- Four of these clamp a motor's aluminium body between its two end shields; 12,000 a year.
- Datum: the face under the head, which bears on a 1 mm sealing washer, 4.5 x 7 mm.
- Head room: a 7.5 mm counterbore, 5 mm deep above the datum, reached by a straight key from behind.
- Shank passes 4.5 and 4.4 mm holes.
- An M4 thread in die-cast aluminium starts 131.5 mm below the datum and is 10.5 mm deep.
- Clamping force 2 kN when cold. The body warms by up to 80 K, and aluminium grows more than steel.
- Indoors, occasional damp.

Heat decides the strength. Over some 130 mm the aluminium outgrows the steel by 0.11 mm at 80 K, which adds about 2.2 kN to the 2 kN of tightening. The total of 4.2 kN on the M4 stress area of 8.78 mm² is about 480 MPa. Class 10.9 carries that with room to spare.

The corner under the head has a radius of 0.2 mm, because a hardened screw that is pulled harder at each warming can crack at a sharp one. At 4.4 mm across, the radius still fits the washer's 4.5 mm bore.

At 140 mm long the screw engages 8.5 mm of the aluminium thread, about twice its diameter, and stops 2 mm short of the thread's end. Only the last 16 mm is threaded.

The head is 7 mm across and 4 mm high, so it sits 1 mm below the shield's face, with a 3 mm hexagon socket for the straight key. At 12,000 a year I head it cold from 23MnB4 wire, roll the thread, harden it and plate it with zinc.

The part in CadQuery (millimetres):

```python
"""Tie screw."""

import math

import cadquery as cq

SOCKET_DEPTH = 0.55
TIE_L = 140
TIE_D = 4
TIE_CAP_D = 7
TIE_KEY = 3
TIE_FILLET = 0.2  # under the head, where a sharp corner could crack; it must fit the washer's 4.5 bore

d = TIE_D
length = TIE_L
head_d = TIE_CAP_D
key = TIE_KEY

top = d
screw = (
    cq.Workplane("XZ")
    .polyline([
        (0, -length),
        (0.38 * d, -length),
        (d / 2, 0.12 * d - length),
        (d / 2, 0),
        (head_d / 2, 0),
        (head_d / 2, top),
        (0, top),
    ])
    .close()
    .revolve(360, (0, 0), (0, 1))
)
screw = screw.edges(">Z").fillet(d / 10)

# the corner between shank and head
corner = cq.selectors.BoxSelector(
    (-0.6 * d, -0.6 * d, -0.1), (0.6 * d, 0.6 * d, 0.1), boundingbox=True
)
screw = screw.edges(corner).fillet(TIE_FILLET)

socket = (
    cq.Workplane("XY", origin=(0, 0, top))
    .polygon(6, key / math.cos(math.pi / 6))
    .extrude(-SOCKET_DEPTH * d)
)

result = screw.cut(socket)
```
